Design the removable liquid tank of a spraying drone: 20 litres of herbicide or fungicide, lifted in and out by hand. Datum is the deck's top face, at the middle of the tank's bay. The tank hangs through the bay and rests on the deck with 200 N. The bay is 291 x 169 mm at its narrowest, 25 mm below the deck.

Two outlets point down, 94 mm left and right of the middle, 26 mm forward and 278 mm below the deck. Each takes a boss with a 24.9 mm spigot and a 35 mm flange. Keep a passage 60 mm wide and 60 mm high between them for hoses. A latch hook 30 mm wide stands behind the tank, 36 mm right of the middle. It fills the space from 86 to 92 mm behind the middle, and its square underside is 52 mm above the deck. Ahead, the room ends 94 mm from the middle. The filler cap fits a 90 mm neck, 22 mm high, with a 6 mm pitch thread 95 mm over its crests. Yearly need: 20,000.

A closed vessel with a handle and an outside thread suits blow moulding, and HDPE bears the chemicals. It is blown through the filler neck with 2.4 mm walls.

The lower body clears the bay by about 1 mm on each side while the tank is empty. Full, its flat front and rear walls bulge by some 3 to 5 mm and rub, so a filled first moulding must be lowered into the bay and lifted out, and those walls grooved if it sticks. Above the deck the tank widens to 320 x 184 mm, and the ledge between the two carries the weight. Two feet bring the outlets to the lowest points, with an arch 73 mm high between them for the hoses. The mould parts at the tank's mid-plane, so the outlets 26 mm forward of it miss the seam. Each has a flat sole on which its boss can be welded, and a drilled 25 mm hole.

A pocket 8 mm deep takes the latch hook. The filler leans 30 degrees to the left, clear of the handle, which runs into its mound. The handle is low, as a higher one would foul the cap. The gloves that herbicide calls for need a finger gap of about 35 mm, so the tank's top falls away under the grip and leaves that much, narrowing only at the filler's mound. A top 14 mm higher would leave 22 mm. Capacity is an estimated 20.2 litres to the lip, only 0.2 above the need, to be checked by filling. The model's front and rear walls have no grooves.

The model, in CadQuery:

```python
"""Tank."""

import math
import cadquery as cq

DRAFT = 1.5
TANK_WALL = 2.4
TANK_EDGE = 25
TANK_BLEND = 2.4
TANK_TOP, TANK_TOP_HALF = [(160, -70, 30), (160, 171, 28), (20, 166, 900), (-160, 150, 36), (-160, -70, 30)], 92  # low under the handle, for gloved fingers
TANK_FLOOR, TANK_LATCH_X = -278, -36
TANK_FEET, TANK_FEET_HALF = [(36, -205, 12), (50, TANK_FLOOR + 0.5, 28), (140, TANK_FLOOR + 0.5, 28), (146, 60, 30)], 83.5
TANK_CATCH, TANK_CATCH_DEPTH = (TANK_LATCH_X - 22, TANK_LATCH_X + 22, 52, 94, 7), 8
HANDLE = [(-153, 120, 10), (-82, 120, 10), (-82, 193, 11), (-10, 200, 300), (100, 191, 9), (100, 211, 9), (-5, 222, 400), (-98, 215, 22), (-116, 197, 20), (-151, 184, 30)]
HANDLE_HALF, HANDLE_EDGE, HANDLE_BLEND = 29, 8, 7
MOUND_D, MOUND_FLARE, MOUND_DEPTH = 102, 16, 90  # it carries the filler's neck, and its foot lies inside the tank
FILLER, FILLER_TILT, FILLER_D, FILLER_BORE, FILLER_HEIGHT = (117, 196), 30, 90, 85.7, 22
FILLER_PITCH = 6
FILLER_CREST = 95
FILLER_START = 8
FLANK = 8
OUTLET_X = 94
OUTLET_Z = 26
OUTLET_D = 25


def tan(degrees):
    return math.tan(math.radians(degrees))


def rect(x0, x1, y0, y1, r):
    return [(x0, y0, r), (x1, y0, r), (x1, y1, r), (x0, y1, r)]


def both_x(half):
    return [*half, *[(-p[0], *p[1:]) for p in half[::-1]]]


def outline(corners, z, inset, shrink):
    """The arcs and lines round counter-clockwise corners (x, y, radius), with the sides moved in by the inset."""
    points, arcs = [cq.Vector(x, y, z) for x, y, _ in corners], []
    for k, point in enumerate(points):
        a, b = (point - points[k - 1]).normalized(), (points[(k + 1) % len(points)] - point).normalized()
        turn, left_a, left_b = a.cross(b).z, cq.Vector(-a.y, a.x, 0), cq.Vector(-b.y, b.x, 0)
        r = max(corners[k][2] - shrink, 0.4) if turn > 0 else -max(corners[k][2] + shrink, 0.4)
        centre = point + (b - a) * ((inset + r) / turn)
        arcs.append([centre - way * r for way in (left_a, (left_a + left_b).normalized(), left_b)])
    return [edge for k, arc in enumerate(arcs) for edge in (cq.Edge.makeLine(arcs[k - 1][2], arc[0]), cq.Edge.makeThreePointArc(*arc))]


def flank(a, b):
    """The plane, cone or ruled face between two like edges."""
    if a.geomType() == "LINE":
        return cq.Face.makeFromWires(cq.Wire.makePolygon([a.startPoint(), a.endPoint(), b.endPoint(), b.startPoint()], close=True))
    near, far = a.arcCenter(), b.arcCenter()
    shift, start, end = far - near, a.startPoint() - near, a.endPoint() - near
    if math.hypot(shift.x, shift.y) > 1e-6:
        return cq.Face.makeRuledSurface(a, b)
    section = cq.Wire.makePolygon([near, a.startPoint(), b.startPoint(), far], close=True)
    wedge = cq.Solid.revolve(section, [], math.degrees(start.getAngle(end)), near, near + start.cross(end).normalized())
    return next(face for face in wedge.Faces() if face.geomType() in ("CONE", "CYLINDER"))


def slab(corners, z0, z1, inset=0.0, draft=DRAFT, edge=0.0):
    """An outline raised from z0 to z1, leaning in by the draft, its far edge rounded."""
    near, lean = inset / math.cos(math.radians(draft)), abs(z1 - z0) * tan(draft)
    foot, top = outline(corners, z0, near, inset), outline(corners, z1, near + lean, inset + lean)
    ends = [cq.Face.makeFromWires(cq.Wire.assembleEdges(edges)) for edges in (foot, top)]
    solid = cq.Workplane(obj=cq.Solid.makeSolid(cq.Shell.makeShell([*ends, *map(flank, foot, top)])).fix())
    return solid.edges().filter(lambda e: abs(e.Center().z - z1) < 0.01).fillet(edge) if edge > 0 else solid


def new_edges(body, *sources):
    """The edges of a body that lie on no edge of the bodies it was made from."""
    old = cq.Compound.makeCompound([edge for source in sources for edge in source.edges().vals()])
    return body.edges().filter(lambda e: cq.Vertex.makeVertex(*e.positionAt(0.5).toTuple()).distance(old) > 1e-3)


def filler_place():
    return cq.Location((*FILLER, 0)) * cq.Location((0, 0, 0), (0, 0, 1), -FILLER_TILT) * cq.Location((0, 0, 0), (1, 0, 0), -90)


def tank_skin(inset=0.0):
    """The tank lies in its mould, parted at z = 0; y is up. With an inset, the room inside it."""
    rim, bore = MOUND_D - 2 * inset, FILLER_D - 2 * inset
    profile = [(0, FILLER_HEIGHT + inset), (bore, FILLER_HEIGHT + inset), (bore, 2 - inset / 2), (rim, -4 - inset / 2), (rim + 2 * MOUND_DEPTH * tan(MOUND_FLARE), -MOUND_DEPTH), (0, -MOUND_DEPTH)]
    mound = cq.Workplane("XZ").polyline([(d / 2, s) for d, s in profile]).close().revolve(360, (0, 0, 0), (0, 1, 0))
    mound = mound.edges("%CIRCLE").filter(lambda e: -10 < e.Center().z < 5).fillet(5)
    mound = cq.Workplane(obj=mound.val().moved(filler_place())).intersect(
        cq.Workplane("XY").box(1000, 1000, 200, centered=(True, True, False))
    )
    handle = slab(HANDLE, 0, HANDLE_HALF - inset, inset, 2, HANDLE_EDGE - inset)
    feet = slab(both_x(TANK_FEET), 0, TANK_FEET_HALF - inset, inset, edge=TANK_EDGE - inset)
    sole = slab(rect(-18, 18, -OUTLET_Z - 18, OUTLET_Z + 18, 17), 0, 3, inset / 12, -60)  # flat for the welded boss
    sole = sole.rotate((0, 0, 0), (1, 0, 0), -90).translate((0, TANK_FLOOR + inset, 0))
    catch = slab(rect(*TANK_CATCH), TANK_TOP_HALF + 1, TANK_TOP_HALF - TANK_CATCH_DEPTH - inset, -inset - 0.2, 2, 1.5 + inset)

    skin = slab(TANK_TOP, 0, TANK_TOP_HALF - inset, inset, edge=TANK_EDGE - inset)
    skin = skin.cut(cq.Workplane("XY", origin=(-200, -100, -100)).box(400, 100 + inset, 200, centered=False))
    skin = skin.edges().filter(lambda e: abs(e.Center().y - inset) < 0.01 and e.Center().z > 0.01).fillet(4 - inset)
    skin = new_edges(skin.cut(catch), skin, catch).fillet(2.6 - inset / 2)
    for feature, blend in ((feet, TANK_BLEND), (mound, HANDLE_BLEND), (handle, HANDLE_BLEND)):
        joined = skin.union(feature)
        skin = new_edges(joined, skin, feature).filter(lambda e: e.Center().z > 0.01).fillet(blend + inset)
    skin = skin.mirror("XY", union=True)
    for x in (-OUTLET_X, OUTLET_X):
        skin = skin.union(sole.translate((x, 0, 0)))
    return skin


def neck_thread():
    """A turn and a half."""
    root, crest = FILLER_D / 2 - 0.3, FILLER_CREST / 2
    section = [(root, (root - crest) * tan(FLANK)), (crest, 0), (crest, 1.2), (root, 3.2)]
    path = cq.Wire.makeHelix(FILLER_PITCH, 1.5 * FILLER_PITCH, crest)
    thread = cq.Workplane("XZ").polyline(section).close().sweep(path, isFrenet=True)
    place = filler_place() * cq.Location((0, 0, FILLER_START), (0, 0, 1), 20)
    return cq.Workplane(obj=thread.val().moved(place))


filler_bore = (
    cq.Workplane(cq.Plane(filler_place()))
    .workplane(offset=FILLER_START - 2)
    .circle(FILLER_BORE / 2)
    .extrude(FILLER_HEIGHT + 1 - (FILLER_START - 2))
)
outlet_holes = (
    cq.Workplane("XZ", origin=(0, TANK_FLOOR, 0))
    .pushPoints([(-OUTLET_X, OUTLET_Z), (OUTLET_X, OUTLET_Z)])
    .circle(OUTLET_D / 2)
    .extrude(-12)
)

tank = tank_skin().union(neck_thread()).cut(tank_skin(TANK_WALL)).cut(filler_bore).cut(outlet_holes)

result = tank
```
